The battery of a 7-inch quadcopter lies on this deck, which also stiffens the body. Positions are in mm from the controller's centre, x toward the tail, -y left.

- Posts, 5 mm across, M3 screws from above: (-86.4, ±15), (-40.4, ±22.8), (23.6, ±22.8), (79.4, ±12.9). Nothing may stand proud under the battery.
- Sheet fittings 1 mm thick are clamped at the second and last pairs, under the deck; all posts are equally long. The second pair's feet are 9.6 mm wide, point outward and 14 degrees back, and must not turn. The last pair share one fitting, whose feet run back from x = 75.4 and reach out to y = ±16.9.
- Battery connector: a keyed shroud, 15.7 x 8 mm, stands 3 mm above its flange and must end flush. Its M2.5 screws are 20.5 mm apart. It sits at (55.6, 0), with a second position on the left for builds with a board below.
- Straps: 15 mm wide.
- Load: 12 N, plus a share of the body's bending.
- Antennas are near.
- Quantity: 200 a year.

The connector's shroud is 3 mm high, so a 3 mm deck makes it flush. Phenolic laminate is light, insulates the connector and doesn't screen the antennas. The deck is routed from above, then turned over for its recesses.

Recesses 1 mm deep take the sheet fittings, so every post meets a level face. The two narrow ones follow their feet with 0.1 mm of play and stop them turning. They leave 2 mm of laminate, enough for the 1.75 mm deep countersinks above. The front screws have smaller 5.5 mm heads, because a 6.7 mm sink would reach the edge. These ISO 14581 heads have a rim above the cone, though, and in plain 5.5 mm sinks they would stand up to 0.4 mm proud under the battery. So each front sink starts 0.4 mm deep, at the foot of a straight 5.6 mm bore.

Four slots, 17.7 x 7.5 mm, take the straps. Tabs 1.9 mm high along the edges keep a strap round the whole deck in place. The second connector window runs lengthwise in a wing on the left, which reaches y = -31.7. Two 20 mm openings save weight. The upper edges are chamfered 0.3 mm for hands and straps.

CAD program (CadQuery, mm):

```python
"""Top plate. The battery deck: strap tabs and slots, a window for the connector and a spare one in a wing on the left."""

import math
import cadquery as cq

TOP_T = 3
SHEET_T = 1
M3_CLEAR = 3.2
EDGE_BREAK = 0.3  # on the upper face, where hands and straps pass
HEAD_D = 6.7  # countersunk head, ISO 10642 size
SMALL_SINK_D, SMALL_SINK_START = 5.6, 0.4  # for 5.5 mm ISO 14581 heads at the front pair, where a larger sink would break the edge; a straight bore takes their rim
NOSE_POST, HORN_POST, MID_POST, TAIL_POST = (-86.4, 15), (-40.4, 22.8), (23.6, 22.8), (79.4, 12.9)
CUTTER_R = 1.25  # least inside corner of the deck's outer edge; the connector windows have 0.95
BODY_HALF = 20
MID_EAR_R = 4.6
TAIL_EAR_R = 4.3
EAR_BLEND_R = 3
TAIL_NOTCH = [(66.2, 10, 7), (76.5, 10, 0), (TAIL_POST[0], TAIL_POST[1], 0)]
TOP_FRONT, TOP_FRONT_R = -92.3, 1.5
TOP_FRONT_HALF = 17.7
TAB_XS, TAB_L, TAB_H, TAB_R = (-69.5, -7, 55.3), 6, 1.9, 0.5  # the tabs keep the battery straps in place
TOP_OPENINGS, TOP_OPENING_D = (-53.3, 37.2), 20
STRAP_SLOT_XS, STRAP_SLOT_Y, STRAP_SLOT = (-18.2, 4), 10, (17.7, 7.5)
WING_FRONT, WING_BACK, WING_Y, WING_R = 52.3, 76.8, -31.7, 3
RECESS_PLAY = 0.1
TAIL_RECESS = [(75.2, 19.5, 2.5), (87, 19.5, 2.5)]
XT_AT, SPARE_XT_AT = (55.6, 0), (65.6, -24.7)
XT_L, XT_W, XT_SQUARE_R, XT_KEY_R, XT_PLAY = 15.7, 8, 0.8, 3.4, 0.15
XT_SCREW_SPAN = 20.5
XT_SCREW_CLEAR = 2.7
HORN_SWEEP = 14
HORN_BEND_AT = 8.7
HORN_HEEL = 4.5
HORN_W = 9.6
HORN_HEEL_R = 3


def pair(x, y):
    return [(x, -y), (x, y)]


def mirrored(corners):
    return [(x, -y, r) for x, y, r in corners]


def both_sides(half):
    """A whole outline from its right half."""
    return half + mirrored(half[::-1])


def prism(corners, height):
    """A solid on the XY plane whose outline runs through rounded corners (x, y, radius)."""
    body = cq.Workplane("XY").polyline([c[:2] for c in corners]).close().extrude(height)
    for x, y, r in corners:
        if r:
            body = body.edges(cq.selectors.NearestToPointSelector((x, y, height / 2))).fillet(r)
    return body


def add_ears(body, post, radius, blend=EAR_BLEND_R):
    """Round ears at a pair of posts, blended into the outline."""
    posts = pair(*post)

    def is_corner(edge):
        """Whether an upright edge is one where an ear meets the outline."""
        c = edge.Center()
        return any(abs(math.hypot(c.x - x, c.y - y) - radius) < 1e-4 and abs(c.y - y) > 1e-4 for x, y in posts)

    body = body.union(cq.Workplane("XY").pushPoints(posts).circle(radius).extrude(TOP_T))
    return body.edges("|Z").filter(is_corner).fillet(blend)


def on_tail_ear(angle):
    """Where an edge runs into the round ear of a last standoff."""
    r, a = TAIL_EAR_R - 0.03, math.radians(angle)
    return (TAIL_POST[0] + r * math.cos(a), TAIL_POST[1] + r * math.sin(a), 0)


def xt60_window(grow=0.0, length=XT_L):
    """The connector's keyed section, long along x, its round end toward +x."""
    x, y = length / 2 + grow, XT_W / 2 + grow
    return prism(both_sides([(-x, y, max(XT_SQUARE_R + grow, 0.3)), (x, y, XT_KEY_R + grow)]), TOP_T)


MAIN_POSTS = [*pair(*HORN_POST), *pair(*MID_POST), *pair(*TAIL_POST)]
COUNTERSINKS = [(HEAD_D, 0, MAIN_POSTS), (SMALL_SINK_D, SMALL_SINK_START, pair(*NOSE_POST))]  # diameter, depth at which the cone starts, posts
XT_SCREWS = [(XT_AT[0], XT_AT[1] + s * XT_SCREW_SPAN / 2) for s in (-1, 1)]
SPARE_XT_SCREWS = [(SPARE_XT_AT[0] + s * XT_SCREW_SPAN / 2, SPARE_XT_AT[1]) for s in (-1, 1)]


def deck_recesses():
    """One for each fitting's foot at the second pair of posts, and one across both ears for the fitting at the last pair."""
    half, radius = HORN_W / 2 + RECESS_PLAY, HORN_HEEL_R + RECESS_PLAY
    horn = prism(both_sides([(-HORN_BEND_AT - HORN_HEEL - RECESS_PLAY, half, radius), (0, half, radius)]), SHEET_T)
    horns = [
        horn.translate((HORN_BEND_AT, 0, 0))
        .rotate((0, 0, 0), (0, 0, 1), s * (90 - HORN_SWEEP))
        .translate((HORN_POST[0], s * HORN_POST[1], 0))
        for s in (-1, 1)
    ]
    return [*horns, prism(both_sides(TAIL_RECESS), SHEET_T)]


def tab(x):
    return [(x - TAB_L / 2, BODY_HALF, CUTTER_R), (x - TAB_L / 2, BODY_HALF + TAB_H, TAB_R), (x + TAB_L / 2, BODY_HALF + TAB_H, TAB_R), (x + TAB_L / 2, BODY_HALF, CUTTER_R)]


side = [(TOP_FRONT, TOP_FRONT_HALF, TOP_FRONT_R), *tab(TAB_XS[0]), *tab(TAB_XS[1])]
notch = TAIL_NOTCH[::-1]
right = [*side, *tab(TAB_XS[2]), on_tail_ear(82), *notch]
left = [*side, (WING_FRONT, BODY_HALF, CUTTER_R), (WING_FRONT, -WING_Y, WING_R), (WING_BACK, -WING_Y, WING_R), on_tail_ear(21), *notch]

plate = prism(right + mirrored(left[::-1]), TOP_T)
for post, radius in [(HORN_POST, MID_EAR_R), (MID_POST, MID_EAR_R), (TAIL_POST, TAIL_EAR_R)]:
    plate = add_ears(plate, post, radius)

openings = cq.Workplane("XY").pushPoints([(x, 0) for x in TOP_OPENINGS]).circle(TOP_OPENING_D / 2).extrude(TOP_T)
strap_slots = (
    cq.Workplane("XY")
    .pushPoints([p for x in STRAP_SLOT_XS for p in pair(x, STRAP_SLOT_Y)])
    .slot2D(*STRAP_SLOT)
    .extrude(TOP_T)
)
plate = plate.cut(openings).cut(strap_slots)
plate = plate.faces(">Z").edges().chamfer(EDGE_BREAK)

window = xt60_window(XT_PLAY)
plate = plate.cut(window.rotate((0, 0, 0), (0, 0, 1), 90).translate((*XT_AT, 0)))
plate = plate.cut(window.translate((*SPARE_XT_AT, 0)))
for recess in deck_recesses():
    plate = plate.cut(recess)

top = cq.Workplane("XY", origin=(0, 0, TOP_T))
plate = plate.copyWorkplane(top).pushPoints(XT_SCREWS + SPARE_XT_SCREWS).hole(XT_SCREW_CLEAR)
for sink, start, posts in COUNTERSINKS:
    level = cq.Workplane("XY", origin=(0, 0, TOP_T - start))
    if start:
        plate = plate.cut(level.pushPoints(posts).circle(sink / 2).extrude(TOP_T))
    plate = plate.copyWorkplane(level).pushPoints(posts).cskHole(M3_CLEAR, sink, 90)

result = plate
```
